Design the housing at the driven end of a belt slide. Datum: the pulley shaft's axis, at the belt's middle; x points away from the beam, y along the shaft.

- Beam: end face at x −34, 64 mm wide and 80 high, with M5 threads 14 mm deep at y ±26, z ±34.
- Pulley: 63.3 mm in diameter, 29 wide. It goes in from the beam's side.
- Two 6005 bearings (47 mm outside, 12 wide), from 16.5 to 28.5 mm each side of the middle.
- Gearbox on the face at y 32: pilot 50 x 3 mm, four M5 on a 70 mm circle. With a shim, it also holds the bearing on that side.
- Sheet cover: inside at x 37.5 and y −32, with M3 screws in the side at x −22, z −25 and x 26, z 25.
- Loads: 1.2 kN on the shaft; 6 kN pushing the beam-side face backwards in a crash, 10 mm above the axis.
- 200 a year.

The bearings and the gearbox must share one axis, or the gearbox shaft is bent at every turn. So this is one block of 6061, 70 x 64 x 80 mm. Both 47 mm seats and the 50 mm pilot, 3.5 mm deep, are bored in one setting, straight through and without shoulders. A circlip groove keeps the free side's bearing in; the gearbox and its shim keep the other.

A pocket, 32 mm wide and 74 high, opens towards the beam for the pulley and leaves a 3 mm end wall. That is 1.3 mm clear of the pulley. A slot in the wall, 30 mm long and 4 high, shows how the belt tracks once the cover is off. It lies along y, level with the axis, so seen straight on it shows the whole 25 mm belt and 2.5 mm beyond each edge. An upright slot 4 mm wide at the middle would show 4 mm of the belt and neither edge.

Four M5 x 70 screws run the length of the block, with heads sunk 12 mm, and bite 12 mm into the beam. In a crash the upper two take 6 x 44/68 = 3.9 kN between them. The gearbox and cover threads are tapped in the sides. The block is black anodised.

The part in CadQuery (millimetres):

```python
"""Rear block."""

import cadquery as cq

PITCH = {3: 0.5, 5: 0.8}
TAP_DRILL = {3: 2.5, 5: 4.2}
CLEAR = {5: 5.5}
SINK = {5: 9}
LEAD_IN = 0.5

BEAM_W = 64
BEAM_H = 80
END_L, END_AXIS, END_SINK, END_POCKET = 70, 34, 12, 32
END_COVER_SCREWS = [(-25, -22), (25, 26)]  # (z, x)
REACH_PULLEY_W = 29
REACH_SPACER = 2
REACH_BEARING_Y = REACH_PULLEY_W / 2 + REACH_SPACER
SHAFT_HALF = REACH_BEARING_Y + 12
CIRCLIP_GROOVE = (49.5, 1.85)
SERVO = {60: (50, 70, 5, 14, 5, 7)}


def tap(places, m, depth):
    """Blind tapped holes, drilled three pitches deeper than the thread."""
    drilled = places.circle(TAP_DRILL[m] / 2).extrude(depth + 3 * PITCH[m])
    thread = places.circle(m / 2).extrude(depth)
    return drilled.union(thread)


def bore():
    """Stepped bore along the shaft, with its lead-ins."""
    side = BEAM_W / 2
    bearing = 47 / 2  # 6005 bearings
    groove = CIRCLIP_GROOVE[0] / 2  # DIN 472 groove
    groove_end = -SHAFT_HALF - CIRCLIP_GROOVE[1]
    gearbox = SERVO[60][0] / 2  # 60 mm gearbox face
    return (
        cq.Workplane("XY")
        .polyline([
            (0, -side),
            (bearing + LEAD_IN, -side),
            (bearing, -side + LEAD_IN),
            (bearing, groove_end),
            (groove, groove_end),
            (groove, -SHAFT_HALF),
            (bearing, -SHAFT_HALF),
            (bearing, SHAFT_HALF),
            (gearbox, SHAFT_HALF),
            (gearbox, side - LEAD_IN),
            (gearbox + LEAD_IN, side),
            (0, side),
        ])
        .close()
        .revolve(360, (0, 0, 0), (0, 1, 0))
    )


beam_x, end_x = -END_AXIS, END_L - END_AXIS

pocket = (
    cq.Workplane("YZ", origin=(beam_x, 0, 0))
    .rect(END_POCKET, BEAM_H - 6)
    .extrude(END_L - 3)
    .edges("|X")
    .fillet(8.5)
)
# lies across the belt and shows both its edges
window = cq.Workplane("YZ", origin=(beam_x, 0, 0)).slot2D(30, 4).extrude(END_L)

part = (
    cq.Workplane("YZ", origin=(beam_x, 0, 0))
    .rect(BEAM_W, BEAM_H)
    .extrude(END_L)
    .cut(pocket)
    .cut(window)
    .cut(bore())
    .copyWorkplane(cq.Workplane("YZ", origin=(end_x, 0, 0)))
    .rarray(2 * 26, 2 * 34, 2, 2)
    .cboreHole(CLEAR[5], SINK[5], END_SINK)
)

small_bolts = cq.Workplane("XZ", origin=(0, BEAM_W / 2, 0)).polarArray(SERVO[60][1] / 2, 45, 360, 4)
cover_screws = cq.Workplane("ZX", origin=(0, -BEAM_W / 2, 0)).pushPoints(END_COVER_SCREWS)

result = part.cut(tap(small_bolts, 5, 10)).cut(tap(cover_screws, 3, 6))
```
